In a small desk motor, a coil with a round lower flange of 25 mm is glued on a 1.6 mm circuit board that lies flat on a clear acrylic base. The board's straight front edge, 29 mm wide, runs 4 mm in front of the coil's axis, so the coil overhangs it and needs a rest there against a finger pressing on it, 1,000 a year. Coil and board must still slide out to the rear for repair, starting with 3 mm along the base without any lift, and the rest should not show from above.

The coil's underside is 1.6 mm above the base and has to slide over the rest, so the rest must be slightly lower and fixed to the base alone. Sheet of 1.5 mm leaves a nominal 0.1 mm: the coil slides freely, and touches down as soon as it is pressed. Sheet and board can each be off by some 0.15 mm, so they have to be measured and matched.

The outline is a piece of a 25 mm circle, the same as the flange above, so nothing sticks out. Its flat lies 4.2 mm in front of the axis, 0.2 mm clear of the board, which leaves a piece 8.3 mm deep that supports nearly the whole overhang. It is clear acrylic, because that cements to the base and disappears against it. A laser cuts it in one closed outline, without any tool to pay for.

The part in CadQuery (millimetres):

```python
"""Coil spacer. A rest under the front of the coil, where it overhangs the board; the coil is not bonded to it."""

import cadquery as cq

PLAY = 0.2  # between spacer and board
FLANGE_D = 25
SPACER_T = 1.5  # just under the board's top
BOARD_FRONT = -4

spacer = cq.Workplane("XY").circle(FLANGE_D / 2).extrude(SPACER_T)
spacer = spacer.cut(
    cq.Workplane("XY", origin=(0, BOARD_FRONT - PLAY, 0))
    .box(2 * FLANGE_D, FLANGE_D, SPACER_T, centered=(True, False, False))
)  # flat against the board

result = spacer
```
